Design the mount of a small servo, 0.7 kg and 40 mm square, that hangs its shaft down into a robot arm and drives a belt to a wheel 112.1 mm ahead. Origin is the motor's axis at the height of two cast shelves, x toward the wheel. The shelves have M4 threads at x -9.7 and 2.3, y ±44, in a pocket that ends at y ±51. The motor has a 30 mm spigot and a 6 mm flange for four M4 x 10 screws on a 46 mm circle, set diagonally. A round cast post, about 12 mm thick, rises at (37.3, -42) past height 19.5 and may be pushed against. Belt length varies, so the motor must shift 2 mm either way under tension. The belt's working pull peaks at 76 N. Yearly need: 500.

The motor must slide toward or away from its wheel and then lock, so I use a slotted plate with its own tensioning tab, laser cut and bent from S235 and zinc plated.

The plate is a strip 32 mm wide and 97 long that bridges the shelves inside the pocket. The motor's screws lie 16.3 mm to either side of its axis, at or beyond the strip's edges, so the middle widens to 42 mm. At 4.76 mm thick it gives those screws 4 mm of thread.

Four slots give 2 mm of travel each way. Their centres are 12 mm apart in x, which leaves 3.5 mm of steel between neighbours.

The tab bends upward, since the shelf and belt are below, and stands between motor and post. Its M4 thread is at height 19.5, in line with the post. Driving the screw forward against the post pushes the motor back and tightens the belt.

The part in OpenSCAD (millimetres):

```openscad
// J4 motor plate.

$fn = 96;

OUTER_LENGTH = 275;
CLEAR_4 = 4.5;
SLOT_TRAVEL = 4;
SERVO_SPIGOT = 30;
SERVO_CIRCLE = 46;
POST_Y = 42;
SHELF_Z = 36.5;
J4_PLATE_SCREWS = [for (x = [68, 80], s = [-1, 1]) [x, s * 44]];
BELT_PITCH = 3;
// length, teeth of the large pulley, teeth of the small pulley
J4_BELT = [324, 74, 24];
J4_MOTOR_BELT = [384, 80, 22];
PLATE_T = 4.76;
PLATE_BEND = 6.2;
PLATE_HALF = 48.5;
PLATE_CORNER = 4;
TAB_WIDTH = 13;
TAB_STUB = 1;
TENSION_Z = 56;
J4_PLATE_X = [-17, 15];
J4_TAB = 26;
J4_TONGUE = [21, 24];
SCREW_HOLE = 4;
eps = 0.01;

function polar(r, degrees, centre = [0, 0]) = centre + r * [cos(degrees), sin(degrees)];

function pitch_radius(teeth) = teeth * BELT_PITCH / (2 * PI);

function centres(belt) =
    let (
        large = pitch_radius(belt[1]),
        small = pitch_radius(belt[2]),
        free = belt[0] - PI * (large + small)
    )
    round(10 * (free + sqrt(free * free - 8 * pow(large - small, 2))) / 4) / 10;

COUNTER_X = OUTER_LENGTH - centres(J4_BELT);
J4_X = COUNTER_X - centres(J4_MOTOR_BELT);

root = J4_PLATE_X[1] + TAB_STUB;

module rounded_rectangle(size, r) {
    offset(r = r) offset(delta = -r) square(size, center = true);
}

module slot(travel, d) {
    hull()
        for (s = [-1, 1])
            translate([s * travel / 2, 0]) circle(d = d);
}

// The flat of the motor plate, with the stub on which its tension tab begins.
module j4_plate_face() {
    difference() {
        union() {
            translate([(J4_PLATE_X[0] + J4_PLATE_X[1]) / 2, 0])
                rounded_rectangle([J4_PLATE_X[1] - J4_PLATE_X[0], 2 * PLATE_HALF], PLATE_CORNER);
            // the corner at the tab stays square
            translate([J4_PLATE_X[1] - PLATE_CORNER, -PLATE_HALF])
                square([PLATE_CORNER + TAB_STUB, TAB_WIDTH]);
            rounded_rectangle(2 * J4_TONGUE, 3);
        }
        circle(r = SERVO_SPIGOT / 2 + 0.1);
        for (p = J4_PLATE_SCREWS)
            translate([p[0] - J4_X, p[1]]) slot(SLOT_TRAVEL, CLEAR_4);
    }
}

// The tension tab: a quarter turn of sheet from the stub, then straight up.
module tension_tab() {
    centre = [root, PLATE_T + PLATE_BEND];
    steps = $fn / 4;
    translate([0, TAB_WIDTH - PLATE_HALF, 0])
        rotate([90, 0, 0])
            linear_extrude(TAB_WIDTH)
                polygon(concat(
                    [[root - TAB_STUB, 0]],
                    [for (i = [0:steps]) polar(PLATE_BEND + PLATE_T, 270 + 90 * i / steps, centre)],
                    [[root + PLATE_BEND + PLATE_T, J4_TAB], [root + PLATE_BEND, J4_TAB]],
                    [for (i = [0:steps]) polar(PLATE_BEND, 360 - 90 * i / steps, centre)],
                    [[root - TAB_STUB, PLATE_T]]
                ));
}

difference() {
    union() {
        linear_extrude(PLATE_T) j4_plate_face();
        tension_tab();
    }
    // servo screws
    for (a = [45:90:315])
        rotate([0, 0, a])
            translate([SERVO_CIRCLE / 2, 0, -eps])
                cylinder(d = SCREW_HOLE, h = PLATE_T + 2 * eps);
    // tension screw
    translate([root + PLATE_BEND - eps, -POST_Y, TENSION_Z - SHELF_Z])
        rotate([0, 90, 0])
            cylinder(d = SCREW_HOLE, h = PLATE_T + 2 * eps);
}
```
